This fixed trough carries a forearm up to 90 mm wide and houses the drive of a turning hand grip, which loads it with 50 N in any direction, 63 mm from the hand end; 25 a year, indoors. Measured from the turning axis, hand end and floor line, it takes a roller cage of 62 mm radius (20.5 to 105.5 mm), a 110 mm shell 92 mm long with 7 mm thrust bearings at its ends, a drive frame at 60.5 mm radius and −20° (58 to 148 mm), a 16 mm motor at 61.4 mm and −33° (to 207 mm), a 28 × 68 mm board at 53° and 188 mm, and an M8 socket at 56° and 121 mm. Straps of 19 mm pass at 138 and 196 mm, M5 link bolts at 157, 176, 195 and 214 mm, within 160 mm overall width.

The piece is mostly pockets that open inward, outward and sideways, and 25 a year will not pay for a mould. It is laser-sintered in PA12, standing on end so that each layer is a true arc.

The trough's radius is 51 mm, which leaves 6 mm for padding each side. The outside is 71 mm: the 20 mm wall covers the 16 mm motor with 1.8 mm of plastic on the arm's side and leaves room for a 1 mm cover.

The seat is 94 mm long, 1 mm more than the shell at each end. Its shoulders hold the thrust bearings. Three shim recesses, a round dowel seat and a slot locate the drive frame without forcing it.

Under the forearm a strip about 35 mm wide stays solid on the outside for the link. The counterbores for the bolt heads are 7 mm deep, with 13 mm of floor beneath. The strap slots are 20 × 4 mm, and the rim ends are rounded to 4 mm.

The part in build123d (millimetres):

```python
"""Holder."""

import math
from build123d import *

HOLDER_R = 71
TROUGH_R = 51
HOLDER_L = 228
RIM_FILLET = 4
HOOP_Y = 63  # middle of the seat, the hoop and the grip
SEAT_R = 62
SEAT_L = 94
MOTOR_SLOT_X = (-66, -36)  # takes the cage's key
MOTOR_RECESS_R = 65
MOTOR_RECESS_A = (-35, -29)  # ends at the wall that guards the pinion; a motor of this torque needs the full wall behind the seat
MOTOR_RECESS_W = 19
STRAP_YS = (138, 196)
STRAP_DROP = 7
STRAP_SLOT = (20, 4)
FLOOR_HOLE_Y = 157
FLOOR_HOLE_PITCH = 19
FLOOR_HOLES = 4
FLOOR_HOLE_D = 5.5  # for ISO 4762 M5 into the next link
FLOOR_CBORE_D = 10
FLOOR_CBORE_DEPTH = 7
KEEL_A = 14.5  # each side of the floor holes the wall is solid: a seat 35 wide for the link
CYLINDER_L = 92
HOOP_W = 20
PLAY = 0.25  # round printed faces
ROOM = 0.4  # round what passes into a printed pocket
MODULE = 1
RING_TEETH = 108  # of the whole wheel
PINION_TEETH = 13
PINION_Y = (64, 71)
SHIFT = 0.3  # plus on the pinion, minus on the band
DRIVE_A = -20  # behind the motor recess's end wall; the shaft passes under two rollers
DRIVE_R = MODULE * (RING_TEETH + PINION_TEETH) / 2
PINION_R = MODULE * (PINION_TEETH / 2 + 1 + SHIFT)
GEAR_MODULE = 0.5  # a pair of stock gears between motor and clutch
GEAR_TEETH = 28
GEAR_W = 4
GEAR_R = GEAR_MODULE * (GEAR_TEETH / 2 + 1)
PIN_HOLE_D = 3.03  # reamed; the pin is bonded at its outer end
CAGE_L = 85
CAGE_SCREW_AS = (10, 50)
KEEPER_X = (-7, 20)  # of its foot, from the pinion's axis
SHOE_SLIP = 0.1
THRUST_BEARING = (3, 7, 3)  # 683: bore, outside, width
THRUST_X = 52.4
THRUST_DROP = 3.6
THRUST_BOSS = (4.2, 0.3)  # touches the inner ring only: diameter, height
RAIL_TOP = -2.3
RAIL_X = (8.8, 20)
LUG_Y = (72, 75.5)
LUG_W = 11
EAR_X = -10
EAR_Y = (105, 112.5)
WALL_Y = (127.5, 130.5)  # carries the rear bearing and the motor, and runs on across the rail, which takes their torque
WALL_TOP = 6.6
POST_Y = (146, 148)  # carries the potentiometer
FRAME_FILLET = 2.2
FRAME_SCREWS = ((14.4, 68), (14.4, 136), (-6.6, 109))  # three feet, all on the holder
SHIM = (3, 6, 1)  # DIN 988, alike under all feet: their thickness sets the backlash and the keeper's lift together
SHIM_SINK = 0.5  # keeps a shim in its place
DOWELS = ((14.4, 73), (14.4, 143))  # the front one places the frame, the rear one clocks it in a slot
DOWEL_SEAT_D = 2.55  # reamed in the holder
DOWEL_SLOT = (4, 2.8)
PAD_Z = RAIL_TOP + SHIM[2] - SHIM_SINK  # the holder's face over the frame
FOOT_BOSS_R = 55.8
FOOT_BOSS_X = -1.3  # upright, so that the cage comes down past it
SHAFT_D = 4
HUB_FLANGE = (13, 1.2)
HUB_GAP = 0.3  # to the frame's wall
LINING = (6.2, 12.5, 1)  # clear of the motor gear's tips
FLANGE_Y = WALL_Y[0] - HUB_GAP - HUB_FLANGE[1]
GEAR_Y = FLANGE_Y - LINING[2] - GEAR_W
MOTOR_D = 16
MOTOR_RISE = 3  # degrees, of the line from the pinion's axis to the motor's
MOTOR_AIR = 0.6  # between the motor and the trough's wall
MOTOR_X = -GEAR_MODULE * GEAR_TEETH * math.cos(math.radians(MOTOR_RISE))
MOTOR_Z = GEAR_MODULE * GEAR_TEETH * math.sin(math.radians(MOTOR_RISE))
MOTOR_Y = WALL_Y[1]
BOARD_A = 53
BOARD_R = 58
BOARD_Y = 188
BOARD_SCREWS = ((-9.8, 19), (9.8, -29.8))
BOARD_RESTS = ((11, 28), (-11, -15))
POST_D = 7.5
REST_D = 4
SOCKET_A = 56  # beside the link
SOCKET_Y = 121
SOCKET_R = 77  # on a boss, which leaves 9 behind the solder cups
SOCKET_PANEL = 2.5
SOCKET_HOLE_D = 10.2
SOCKET_BOSS_D = 19
SOCKET_WAY_R = (53, 67)  # from the socket to the bay
SOCKET_NUT = (12, 2.5)
BAY_R = 53.5
BAY_A = (24, 68)
BAY_Y = (139, 223)
LANE = (5.9, 210)  # beside the motor, for sensors and leads: half width, end
TUNNEL_R = (61, 66)  # for the leads and their plugs, between two floor holes
TUNNEL_W = 9.4
TUNNEL_Y = FLOOR_HOLE_Y + 2.5 * FLOOR_HOLE_PITCH
COVER_T = 1
COVER_R = HOLDER_R - COVER_T
COVER_PATCHES = ((MOTOR_RECESS_A[1], 40, 42, 102), (-41.5, 40, 102, 151), (-41.5, -KEEL_A, 151, 220), (KEEL_A, 76, 135, 225.5))  # angles and stations
COVER_CORNER = 3
COVER_SCREWS = ((-18, 47), (35, 47), (18, 102), (19, 150), (72, 141), (72, 219), (19, 219), (-19, 215))
INSERT_D = 4
INSERT_HOLE_DEPTH = 6
THROUGH = 200
SEAT_Y = (HOOP_Y - SEAT_L / 2, HOOP_Y + SEAT_L / 2)
CAGE_Y = (HOOP_Y - CAGE_L / 2, HOOP_Y + CAGE_L / 2)
SIDES = (-1, 1)  # hand side and elbow side of the hoop
LOW = (Align.CENTER, Align.CENTER, Align.MIN)
HIGH = (Align.CENTER, Align.CENTER, Align.MAX)


def polar(r, angle):
    return r * math.sin(math.radians(angle)), -r * math.cos(math.radians(angle))


def across(y):
    return Plane.XZ.offset(-y)


def station(angle, r):
    """On the radius at that angle: x across, y along the axis, z toward the axis."""
    return Rot(0, -angle, 0) * Pos(0, 0, -r)


def inward(angle, r, y):
    return station(angle, r) * Pos(0, y, 0)


def outward(angle, r, y):
    return inward(angle, r, y) * Rot(180, 0, 0)


def lengthwise(x, y, z, way=1):
    """z along the main axis, toward the elbow or (way -1) the hand; x away from the main axis."""
    return Plane((x, y, z), x_dir=(0, 0, -1), z_dir=(0, way, 0)).location


DRIVE = station(DRIVE_A, DRIVE_R)
BOARD_PLACE = outward(BOARD_A, BOARD_R, BOARD_Y)
SOCKET_PLACE = outward(SOCKET_A, SOCKET_R, SOCKET_Y)
FRAME_SEATS = [DRIVE * Pos(x, y, RAIL_TOP + SHIM[2]) * Rot(180, 0, 0) for x, y in FRAME_SCREWS]
DOWEL_SEATS = [DRIVE * Pos(x, y, PAD_Z) for x, y in DOWELS]
THRUST_PLACES = [Pos(THRUST_X, HOOP_Y + side * ((CYLINDER_L + THRUST_BEARING[1]) / 2 + PLAY), -THRUST_DROP) * Rot(0, 90, 0) for side in SIDES]
HOLDER_INSERTS = [*[inward(a, SEAT_R, HOOP_Y) for a in CAGE_SCREW_AS], *FRAME_SEATS,
                  *[BOARD_PLACE * Pos(x, y) for x, y in BOARD_SCREWS], *[outward(a, COVER_R, y) for a, y in COVER_SCREWS]]


def sector(r0, r1, a0, a1):
    mid = (a0 + a1) / 2
    with BuildSketch() as ring:
        with BuildLine():
            ThreePointArc(polar(r0, a0), polar(r0, mid), polar(r0, a1))
            Line(polar(r0, a1), polar(r1, a1))
            ThreePointArc(polar(r1, a1), polar(r1, mid), polar(r1, a0))
            Line(polar(r1, a0), polar(r0, a0))
        make_face()
    return ring.sketch


def along(sketch, y0, y1, mode=Mode.ADD):
    """Extrudes a cross-section along the main axis."""
    return extrude(across(y0) * sketch, amount=y1 - y0, dir=(0, 1, 0), mode=mode)


def block(xs, ys, zs, place=Location(), mode=Mode.ADD):
    with Locations(place * Pos(*(sum(pair) / 2 for pair in (xs, ys, zs)))):
        Box(*(abs(b - a) for a, b in (xs, ys, zs)), mode=mode)


def about(middle, length):
    return middle - length / 2, middle + length / 2


def roomy(pair, gap=ROOM):
    return pair[0] - gap, pair[1] + gap


def cover_blank(gap, outside):
    """The cover's curved slab, grown all round by a gap."""
    turn = math.degrees(gap / HOLDER_R)
    with BuildPart() as slab:
        for a0, a1, y0, y1 in COVER_PATCHES:
            along(sector(COVER_R, outside, a0 - turn, a1 + turn), y0 - gap, y1 + gap)
        corners = [e for e in slab.edges().filter_by(GeomType.LINE) if abs(e.length - outside + COVER_R) < 1e-3]
        fillet(corners, COVER_CORNER)
    return slab.part


def drive_bay():
    """The room for the drive unit and the keeper, open to the outside."""
    under, inner = -MOTOR_D, RAIL_X[0] + ROOM
    channel = MOTOR_D / 2 + MOTOR_AIR
    with BuildPart() as room:
        block((-PINION_R - ROOM, KEEPER_X[1] + ROOM), (HOOP_Y - MOTOR_RECESS_W / 2, PINION_Y[0]), (under, PINION_R), DRIVE)
        block((-PINION_R - ROOM, inner), (PINION_Y[0], LUG_Y[0]), (under, PINION_R), DRIVE)
        block((-LUG_W / 2 - ROOM, inner), (LUG_Y[0], EAR_Y[0] - ROOM), (under, PINION_R), DRIVE)
        block((-SHAFT_D / 2 - ROOM, inner), roomy(EAR_Y), (under, SHAFT_D / 2 + ROOM), DRIVE)
        block((EAR_X - ROOM, 0), (EAR_Y[0] - FRAME_FILLET, EAR_Y[1] + ROOM), (under, PAD_Z), DRIVE)
        block((RAIL_X[0], RAIL_X[1] + ROOM), (PINION_Y[0], POST_Y[1] + ROOM), (under, PAD_Z), DRIVE)
        block((MOTOR_X - channel - ROOM, inner), (EAR_Y[1] + ROOM, WALL_Y[1] + ROOM), (under, WALL_TOP + MOTOR_AIR), DRIVE)
        block(roomy(RAIL_X), roomy(WALL_Y), (under, WALL_TOP + MOTOR_AIR), DRIVE)
        with Locations(*[DRIVE * lengthwise(x, GEAR_Y + GEAR_W / 2, z) for x, z in ((0, 0), (MOTOR_X, MOTOR_Z))]):
            Cylinder(GEAR_R + MOTOR_AIR, GEAR_W + 2 * MOTOR_AIR)
        with Locations(DRIVE * lengthwise(MOTOR_X, MOTOR_Y, MOTOR_Z)):
            Cylinder(channel, LANE[1] - MOTOR_Y, align=LOW)
        block((MOTOR_X - channel, 0), (MOTOR_Y, LANE[1]), (under, MOTOR_Z), DRIVE)
        block((MOTOR_X, LANE[0]), (MOTOR_Y, LANE[1]), (under, LANE[0]), DRIVE)
        block((0, inner), (MOTOR_Y, POST_Y[1] + ROOM), (under, LANE[0]), DRIVE)
    return room.part


def board_bay():
    """The room for the board, with the ways of its leads."""
    flats = SOCKET_NUT[0] + ROOM
    with BuildPart() as room:
        along(sector(BAY_R, HOLDER_R + 1, *BAY_A), *BAY_Y)
        with Locations(*[BOARD_PLACE * Pos(x, y) for x, y in BOARD_SCREWS]):
            Cylinder(POST_D / 2, BOARD_R - TROUGH_R, align=HIGH, mode=Mode.SUBTRACT)
        with Locations(*[BOARD_PLACE * Pos(x, y) for x, y in BOARD_RESTS]):
            Cylinder(REST_D / 2, BOARD_R - TROUGH_R, align=HIGH, mode=Mode.SUBTRACT)
        along(sector(*TUNNEL_R, DRIVE_A, BAY_A[0] + 1), *about(TUNNEL_Y, TUNNEL_W))
        block(about(0, flats), (SOCKET_Y, BAY_Y[0] + 1), [-r for r in SOCKET_WAY_R], station(SOCKET_A, 0))
        with BuildSketch(Plane(outward(SOCKET_A, SOCKET_WAY_R[0], SOCKET_Y))):  # keeps the socket's nut from turning
            RegularPolygon(flats / 2, 6, major_radius=False, rotation=30)
        extrude(amount=SOCKET_R - SOCKET_PANEL - SOCKET_WAY_R[0])
        with Locations(SOCKET_PLACE):
            Cylinder(SOCKET_HOLE_D / 2, 2 * SOCKET_PANEL, align=HIGH)
    return room.part


def foot_bosses():
    """Rise from the seat's floor, over two of the drive frame's feet."""
    with BuildPart() as bosses:
        block(RAIL_X, (PINION_Y[0], LUG_Y[1]), (PAD_Z, MOTOR_D), DRIVE)
        block((EAR_X, 0), (CAGE_Y[1] + ROOM, SEAT_Y[1]), (PAD_Z, MOTOR_D), DRIVE)
        along(sector(FOOT_BOSS_R, COVER_R, -90, 90), 0, HOLDER_L, Mode.INTERSECT)
        block((FOOT_BOSS_X, HOLDER_R), (0, HOLDER_L), about(0, THROUGH), mode=Mode.SUBTRACT)
    return bosses.part


def thrust_pocket():
    """For a bearing that stands on z = 0, with the rim toward -x and the seat toward +y or -y."""
    d, width = THRUST_BEARING[1:]
    boss_d, boss_h = THRUST_BOSS
    with BuildPart() as pocket:
        block((-d, d / 2 + ROOM), about(0, d + 2 * ROOM), roomy((0, width), boss_h))
        with Locations((0, 0, width / 2)):
            Cylinder(boss_d / 2, THROUGH, mode=Mode.SUBTRACT)
            Cylinder(boss_d / 2, width + 2 * SHOE_SLIP)
        block((-d, 0), about(0, boss_d), roomy((0, width), SHOE_SLIP))
        Cylinder(PIN_HOLE_D / 2, HOLDER_R - TROUGH_R, align=LOW)
    return pocket.part


with BuildPart() as holder:
    along(sector(TROUGH_R, HOLDER_R, -90, 90), 0, HOLDER_L)
    fillet(holder.edges().filter_by(Axis.X), RIM_FILLET)
    along(sector(TROUGH_R - 1, SEAT_R, -95, 95), *SEAT_Y, Mode.SUBTRACT)
    block(MOTOR_SLOT_X, about(HOOP_Y, HOOP_W), about(0, THROUGH), mode=Mode.SUBTRACT)
    along(sector(MOTOR_RECESS_R, HOLDER_R + 1, *MOTOR_RECESS_A), *about(HOOP_Y, MOTOR_RECESS_W), Mode.SUBTRACT)
    with BuildSketch(Plane.YZ):
        with Locations(*[(y, -STRAP_DROP) for y in STRAP_YS]):
            SlotOverall(*STRAP_SLOT)
    extrude(amount=THROUGH / 2, both=True, mode=Mode.SUBTRACT)
    with Locations(*[inward(0, TROUGH_R - 1, FLOOR_HOLE_Y + k * FLOOR_HOLE_PITCH) for k in range(FLOOR_HOLES)]):
        CounterBoreHole(FLOOR_HOLE_D / 2, FLOOR_CBORE_D / 2, FLOOR_CBORE_DEPTH + 1)

    # Bosses, bays, the cover's seat and the thrust bearings' pockets
    add(foot_bosses())
    with Locations(SOCKET_PLACE):
        Cylinder(SOCKET_BOSS_D / 2, SOCKET_R - SEAT_R, align=HIGH)
    add(drive_bay(), mode=Mode.SUBTRACT)
    add(board_bay(), mode=Mode.SUBTRACT)
    add(cover_blank(ROOM, HOLDER_R + 1), mode=Mode.SUBTRACT)
    pocket = thrust_pocket()
    with Locations(*THRUST_PLACES):
        add(pocket, mode=Mode.SUBTRACT)

    # Heat-set inserts, and the seats of the drive frame's shims and dowels
    with Locations(*[place * Pos(0, 0, ROOM) for place in HOLDER_INSERTS]):
        Cylinder(INSERT_D / 2, INSERT_HOLE_DEPTH + ROOM, align=HIGH, mode=Mode.SUBTRACT)
    with Locations(*FRAME_SEATS):
        Cylinder(SHIM[1] / 2 + SHOE_SLIP, SHIM[2], align=LOW, mode=Mode.SUBTRACT)
    with Locations(FRAME_SEATS[2]):
        Cylinder(INSERT_D / 2, INSERT_HOLE_DEPTH + 1, align=HIGH, mode=Mode.SUBTRACT)  # this boss is too low for a blind hole
    with Locations(DOWEL_SEATS[0]):
        Cylinder(DOWEL_SEAT_D / 2, MOTOR_D, align=LOW, mode=Mode.SUBTRACT)
    with BuildSketch(Plane(DOWEL_SEATS[1])):
        SlotOverall(*DOWEL_SLOT, rotation=90)
    extrude(amount=INSERT_HOLE_DEPTH, mode=Mode.SUBTRACT)

result = holder.part
```
